A touch screen stands behind the round microphone case of a small robot, and this stand holds it up. From the case's centre on the lid, y rearward, the case is 86 mm across, with lugs that reach out to x ±54 and back to y 29, and M3 screws come up through the lid at (±38.5, 33.5) and (±38.5, 41.5). The screen's two side arms bolt to the back of a slope whose front face starts at y 49, 33 mm above the lid, and leans forward 47 degrees from upright, with M4 bolts 65.3 mm either side of the middle, 12 and 28 mm up the slope. Pupils may push with 10 N on the glass at any edge, the highest 109 mm up the slope; 1,000 are needed a year.

One sheet bent twice gives foot, upright and leaning head: 5052, laser-cut, foot bent first, then the head. The window and the foot's circle are milled after bending: their edges lie only 2 to 3.5 mm from the bends, inside the opening of the press brake's die, and cut earlier they would leave the bends unsupported and warped.

The foot is cut to an 88 mm circle, 1 mm clear of the microphone case's round wall, and stops 0.5 mm short of its lugs. That leaves an ear on each side for two tapped M3 holes. They are drilled after bending. The head widens to 141 mm to reach the arms' bolts.

The upright has a window 72 × 19 mm, so the load goes through two legs 7.3 mm wide. They set the thickness. A push at the top edge acts 122 mm above their narrowest part, and at a corner one leg may take it all. In 3 mm sheet that is 10 × 122 / (7.3 × 3² / 6) = 111 MPa, against a yield of about 190; 2 mm could see 250 and stay bent. The legs also make the stand springy, so how far the screen gives is to be tested.

The model, in FreeCAD:

```python
"""Screen frame. Foot, upright with a window, and a leaning head for the arms. The origin is on the lid, 101 mm ahead of the microphone case's centre."""

import FreeCAD as App
import Part
from FreeCAD import Vector
from math import radians, tan

FRAME_T = 3
CLEAR = {2.5: 2.9, 3: 3.4, 4: 4.5, 6: 6.4}
MIC_Y = 101
MIC_D = 86
LEAN, FRAME_Y, FRAME_KNEE, LEG_X, FRAME_FOOT_Y = 47, 150, 33, 43.3, 130.5
FRAME_SCREWS = [(38.5, 134.5), (38.5, 142.5)]  # from below, through the lid into the foot
FRAME_WINDOW, FRAME_WINDOW_H, FRAME_CHAMFER = (72, 19), 19, 6
FRAME_X, FRAME_L, FRAME_SLOT, FRAME_SLOT_UP, FRAME_SPARE = 70.5, 40.5, (90, 11), 19.5, (37.5, 31.5)
ARM_BOLTS = [(65.3, 12), (65.3, 28)]
SIDES = (1, -1)
X_AXIS = Vector(1, 0, 0)


def both(points):
    """The points and their mirror images in x."""
    return [(s * x, y) for s in SIDES for x, y in points]


def box(x0, x1, y0, y1, z0=0, z1=FRAME_T):
    return Part.makeBox(x1 - x0, y1 - y0, z1 - z0, Vector(x0, y0, z0))


def corners(plate):
    """The edges of a flat plate that run through its thickness."""
    return [e for e in plate.Edges if abs(e.Vertexes[0].Z - e.Vertexes[-1].Z) > 1e-6]


def bend(place, at, x0, x1, angle, thickness):
    """A bend on the flange that lies at place, at its edge y = at, toward +z. Returns the bend and the next flange's placement."""
    centre = Vector(0, at, 2 * thickness)
    points = [Vector(x, at, z) for x, z in ((x0, 0), (x0, thickness), (x1, thickness), (x1, 0), (x0, 0))]
    solid = Part.Face(Part.makePolygon(points)).revolve(centre, X_AXIS, angle)
    turn = App.Placement(Vector(0, 0, 0), App.Rotation(X_AXIS, angle), centre)
    following = place * turn * App.Placement(Vector(0, at, 0), App.Rotation())
    return solid.transformed(place.toMatrix()), following


def holes(plate, points, d):
    """The plate with round holes through it."""
    return plate.cut([Part.makeCylinder(d / 2, FRAME_T + 2, Vector(x, y, -1)) for x, y in points])


def slot(length, width, y):
    """A cutter for a slot along x, centred on x = 0."""
    r = width / 2
    x = length / 2 - r
    a, b, c, d = Vector(-x, y - r, -1), Vector(x, y - r, -1), Vector(x, y + r, -1), Vector(-x, y + r, -1)
    wire = Part.Wire([
        Part.LineSegment(a, b).toShape(),
        Part.Arc(b, Vector(x + r, y, -1), c).toShape(),
        Part.LineSegment(c, d).toShape(),
        Part.Arc(d, Vector(-x - r, y, -1), a).toShape(),
    ])
    return Part.Face(wire).extrude(Vector(0, 0, FRAME_T + 2))


# The legs beside the window reach 0.6 of their yield at 19 N on the middle of the screen's top edge, which both share, or at a knock of 9 g.
setback = FRAME_T * tan(radians(LEAN) / 2)
heel, top = FRAME_Y - FRAME_T, FRAME_KNEE - setback
upright = App.Placement(Vector(0, FRAME_Y + FRAME_T, 0), App.Rotation(X_AXIS, 90))

foot = box(-LEG_X, LEG_X, FRAME_FOOT_Y, heel)
foot = foot.makeFillet(2, [e for e in corners(foot) if e.CenterOfMass.y < FRAME_FOOT_Y + 1])
foot = holes(foot, [(0, MIC_Y)], MIC_D + 2)
foot = holes(foot, both(FRAME_SCREWS), 3)  # tapped
heel_bend, _ = bend(App.Placement(), heel, -LEG_X, LEG_X, 90, FRAME_T)

width, height = FRAME_WINDOW
window = box(-width / 2, width / 2, FRAME_WINDOW_H - height / 2, FRAME_WINDOW_H + height / 2, -1, FRAME_T + 1)
window = window.makeChamfer(FRAME_CHAMFER, corners(window))
window = window.makeFillet(2, corners(window))
legs = box(-LEG_X, LEG_X, 2 * FRAME_T, top).cut(window).transformed(upright.toMatrix())
knee_bend, leaning = bend(upright, top, -LEG_X, LEG_X, LEAN, FRAME_T)

neck = box(-LEG_X, LEG_X, 0, FRAME_T).transformed(leaning.toMatrix())
head = box(-FRAME_X, FRAME_X, FRAME_T, FRAME_L - setback)
head = head.makeFillet(4, corners(head))
head = head.cut(slot(*FRAME_SLOT, FRAME_SLOT_UP - setback))
head = holes(head, [(x, up - setback) for x, up in both(ARM_BOLTS)], CLEAR[4])
head = holes(head, [(x, up - setback) for x, up in both([FRAME_SPARE])], CLEAR[3])
head = head.transformed(leaning.toMatrix())

result = foot.multiFuse([heel_bend, legs, knee_bend, neck, head]).removeSplitter()
Part.show(result)
```
